A cassette of wafer frames is carried by two of these, raised until they meet in one gloved hand, then folded flat outward. Please design one that serves both sides; we need 6,000 a year.

It turns on a steel rod 4 mm in diameter, which runs between two rims 99 mm apart. With the rod's axis as datum, the tray's floor is 5 mm below and the plane where another cassette may stand is 5 mm above. Folded, the piece must stay between them and rest on the floor. The floor is free for 105 mm outward from the axis. The second rod is parallel, 40 mm inward.

Four gloved fingers must pass between rod and grip. Each piece takes 105 N at the grip, straight away from the rod. It must drain static charge. It is washed at 60 °C in neutral detergent.

With only 10 mm between floor and stacking plane, the handle is a flat U, 9 mm thick, with eyes 9.4 mm across. It is moulded in static-dissipative polycarbonate, drafted 1° both ways from its mid-plane.

It is 97 mm wide over the legs and 98.5 mm over the eyes, which clear each rim by 0.25 mm. Legs of 7.5 mm leave 82 mm for the fingers. The grip's inner face is 45 mm from the axis, so 43 mm is open past the rod.

A solid section would sink, so one face is cored to a channel with walls of about 2.4 mm and cross ribs of 1.8 mm. If the 105 N acts at one point in the middle of the grip, the moment is 105 x 89.5 / 4 = 2,350 N mm, and the stress stays under 20 MPa.

The eyes are 9 mm long, with 4.3 mm bores that turn freely on the rod. A 0.5 mm pad under the grip meets the floor. The lower edges are rounded to 1.5 mm for the hand.

CAD program (FreeCAD, mm):

```python
"""Handle. Folded, with its grip toward +x; the y axis is the hinge."""

import math

import FreeCAD as App
import Part
from FreeCAD import Vector

TRAY_W = 112
TRAY_T = 3
ROD_Z = 8
HANDLE_L, HANDLE_W, HANDLE_T, HANDLE_WALL, HANDLE_DRAFT = 55, 97, 9, 2.4, 1
LEG_W, GRIP_W, HANDLE_R, HANDLE_INNER_R, HANDLE_EDGE_R = 7.5, 10, 8, 2, 1.5
LEG_RIB_X, GRIP_RIB_Y, HANDLE_RIB, CHANNEL_R = 31, 15, 1.8, 0.8
EYE_D, EYE_L, EYE_BORE = 9.4, 9, 4.3
EYE_Y = (HANDLE_W - LEG_W) / 2
REST_D = 4  # a pad under the grip lies on the tray's floor


def span(u0, u1, v0, v1, r=0):
    """The corners (x, y, radius) of a rectangle, from edge to edge."""
    return [(u0, v0, r), (u1, v0, r), (u1, v1, r), (u0, v1, r)]


def outline(corners, z, inset=0):
    """A wire through counterclockwise, square corners, with its sides moved inward."""
    bends = []
    for i, (x, y, r) in enumerate(corners):
        x0, y0, _ = corners[i - 1]
        x1, y1, _ = corners[(i + 1) % len(corners)]
        u = Vector(x - x0, y - y0, 0).normalize()
        v = Vector(x1 - x, y1 - y, 0).normalize()
        turn = u.cross(v).z  # 1 at an outer corner, -1 at an inner one
        p = Vector(x, y, z) + (v - u) * (inset * turn)
        if r:
            r -= inset * turn
        bends.append((r, p - u * r, p + (v - u) * (r * (1 - math.sqrt(0.5))), p + v * r))
    edges = []
    for i, (r, start, middle, end) in enumerate(bends):
        edges.append(Part.LineSegment(bends[i - 1][3], start).toShape())
        if r:
            edges.append(Part.Arc(start, middle, end).toShape())
    return Part.Wire(edges)


def drafted(corners, z, amount):
    """Extrudes an outline from height z, with draft on all sides."""
    inset = abs(amount) * math.tan(math.radians(HANDLE_DRAFT))
    return Part.makeLoft([outline(corners, z), outline(corners, z + amount, inset)], True, True)


def both_sides(shape):
    """The shape and its mirror image across the XZ plane."""
    return [shape, shape.mirror(Vector(0, 0, 0), Vector(0, 1, 0))]


grip_x = HANDLE_L - GRIP_W
leg_y = HANDLE_W / 2 - LEG_W
bow = [
    (0, -HANDLE_W / 2, 0),
    (HANDLE_L, -HANDLE_W / 2, HANDLE_R),
    (HANDLE_L, HANDLE_W / 2, HANDLE_R),
    (0, HANDLE_W / 2, 0),
    (0, leg_y, 0),
    (grip_x, leg_y, HANDLE_INNER_R),
    (grip_x, -leg_y, HANDLE_INNER_R),
    (0, -leg_y, 0),
]

eye = span(-EYE_D, EYE_D, EYE_Y - EYE_L / 2, EYE_Y + EYE_L / 2)
eye = drafted(eye, 0, -EYE_D).fuse(drafted(eye, 0, EYE_D))
eye = eye.common(Part.makeCylinder(EYE_D / 2, TRAY_W, Vector(0, -TRAY_W / 2, 0), Vector(0, 1, 0)))
eye = eye.removeSplitter()

part = drafted(bow, 0, -HANDLE_T / 2).fuse(drafted(bow, 0, HANDLE_T / 2)).removeSplitter()
part = part.makeFillet(HANDLE_EDGE_R, [
    e for e in part.Edges
    if e.CenterOfMass.z < -HANDLE_T / 2 + 0.01 and e.CenterOfMass.x > EYE_D
])

# channel with cross ribs
x0, x1 = grip_x + HANDLE_WALL, HANDLE_L - HANDLE_WALL
y0, y1 = leg_y + HANDLE_WALL, HANDLE_W / 2 - HANDLE_WALL
rib_x = LEG_RIB_X + HANDLE_RIB / 2
rib_y = GRIP_RIB_Y + HANDLE_RIB / 2
leg_channel = span((EYE_D + HANDLE_RIB) / 2, LEG_RIB_X - HANDLE_RIB / 2, y0, y1, CHANNEL_R)
corner_channel = [
    (rib_x, y0, CHANNEL_R),
    (x0, y0, HANDLE_INNER_R + HANDLE_WALL),
    (x0, rib_y, CHANNEL_R),
    (x1, rib_y, CHANNEL_R),
    (x1, y1, HANDLE_R - HANDLE_WALL),
    (rib_x, y1, CHANNEL_R),
]
grip_channel = span(x0, x1, HANDLE_RIB / 2 - GRIP_RIB_Y, GRIP_RIB_Y - HANDLE_RIB / 2, CHANNEL_R)
channel = [drafted(grip_channel, HANDLE_T / 2, HANDLE_WALL - HANDLE_T)]
for corners in leg_channel, corner_channel:
    channel += both_sides(drafted(corners, HANDLE_T / 2, HANDLE_WALL - HANDLE_T))
for pocket in channel:
    part = part.cut(pocket)

# eyes and rest pad
part = part.multiFuse(both_sides(eye)).removeSplitter()
part = part.cut(Part.makeCylinder(EYE_BORE / 2, TRAY_W, Vector(0, -TRAY_W / 2, 0), Vector(0, 1, 0)))
part = part.fuse(Part.makeCylinder(
    REST_D / 2, ROD_Z - TRAY_T - HANDLE_T / 2, Vector(HANDLE_L - GRIP_W / 2, 0, TRAY_T - ROD_Z)
))

result = part.removeSplitter()
Part.show(result)
```
